We need the plate that holds the range stops on the outside of a child's hip hinge. Datum: the pivot's axis, with 0° through the fixed spacer.

- A steel pivot, 8 mm, is pressed into the centre.
- The spacer lies under the plate from radius 15.5 to 25 mm, up to 28° each side of 0°. An M3 screw (at −10°) and a 4 mm pin (at +10°) come through it at radius 20.3 mm.
- The cap has a key 4 mm wide on 0°, from radius 23.4 to 24.8 mm.
- Two stops stand at any 15° step from 45° to 315°. Each has two teeth, 7.5° to each side of its middle, 2.3 mm wide at the root, with tips at radius 21.2 mm. Its back starts at 23.3 mm.
- A 30 mm plastic washer bears on the inner face and passes on 30 N m of tilt.

The limit takes 35 N m, possibly on one tooth. Maximum thickness 5 mm. 400 a year.

One tooth may take 35 N m / 0.022 m = 1.6 kN, so the notches decide the material. Their flat flanks are 0.9 mm high; in a 4 mm plate that is at least 440 MPa of pressure. I choose 420 stainless, hardened.

The outline is cut by laser at radius 23 mm, inside the stops' backs, with an ear out to 25 mm over the spacer. Twenty notches, 15° apart from 37.5° to 322.5°, are milled before hardening. They are 2.6 mm wide, which leaves the teeth 0.3 mm of play, and their round ends at radius 20.8 mm clear the tips and avoid sharp corners. The land between two notches is 3.2 mm wide, so its mean shear is 1.6 kN / (3.2 × 4) = 125 MPa.

The ear has a tapped M3 hole, a 4 mm pin hole and a slot 4.3 mm wide for the cap's key. The rest stays solid, since the washer needs support all round. The bore is ground last, because hardening moves it.

CAD program (CadQuery, mm):

```python
"""Hip cheek."""

import math
import cadquery as cq

DIAL_D = 50
PIVOT_D = 8
STOP_STEP = 15
STOP_PLAY = 0.15
SPACER_SPAN = 45
TOOTH_R, NOTCH_R, NOTCH_WIDTH = 23, 22.1, 2.6  # the cheek's tips, and the centres of its round notches
JAW_WIDTH = 14
STOP_BACK = (23.3, 25.3)
SPACER_FIX_R, SPACER_FIX_AT, DOWEL_D = 20.3, 10, 4  # a screw and a spring pin (ISO 8752), which carries the moment on a stop from the cheek into the fixed spacer
CAP_KEY = (4, 2)
CHEEK_T = 4


def polar(radius, angle, x=0, y=0):
    return x + radius * math.cos(math.radians(angle)), y + radius * math.sin(math.radians(angle))


def spacer_fixings(turn):
    """The spacer's screw and its spring pin."""
    return [polar(SPACER_FIX_R, turn + way * SPACER_FIX_AT) for way in (-1, 1)]


SCALE = range(SPACER_SPAN, 360 - SPACER_SPAN + 1, STOP_STEP)  # the settings of a stop, from the spacer
NOTCHES = [angle - STOP_STEP / 2 for angle in (*SCALE, SCALE[-1] + STOP_STEP)]


def spacer_sector():
    """What the two stops leave free at the ends of their scale, along x."""
    apex = (JAW_WIDTH / 2 + 2 * STOP_PLAY) / math.sin(math.radians(SPACER_SPAN))
    return (
        cq.Workplane("XY")
        .polyline([(apex, 0), polar(DIAL_D, -SPACER_SPAN, apex), polar(DIAL_D, SPACER_SPAN, apex)])
        .close()
        .extrude(CHEEK_T)
        .intersect(cq.Workplane("XY").circle(DIAL_D / 2).extrude(CHEEK_T))
        .edges("|Z")
        .filter(lambda e: abs(e.Center().y) > 1)
        .fillet(1)
    )


def cheek_blank():
    """Its ear lies on the spacer, and has a notch for the cap's key. The hip's has no windows, since its washer bears on it all round."""
    key = (
        cq.Workplane("XY")
        .box(CAP_KEY[0], CAP_KEY[0] + 2 * STOP_PLAY, CHEEK_T, centered=(False, True, False))
        .translate((STOP_BACK[0] - STOP_PLAY, 0, 0))
    )
    blank = cq.Workplane("XY").circle(TOOTH_R).extrude(CHEEK_T).union(spacer_sector()).cut(key)
    for at, d in zip([(0, 0), *spacer_fixings(0)], (PIVOT_D, 3, DOWEL_D)):
        blank = blank.cut(cq.Workplane("XY").moveTo(*at).circle(d / 2).extrude(CHEEK_T))
    return blank


notches = (
    cq.Workplane("XY")
    .polarArray(TOOTH_R, NOTCHES[0], NOTCHES[-1] - NOTCHES[0], len(NOTCHES))
    .slot2D(2 * (TOOTH_R - NOTCH_R) + NOTCH_WIDTH, NOTCH_WIDTH)
    .extrude(CHEEK_T)
)

result = cheek_blank().cut(notches)
```
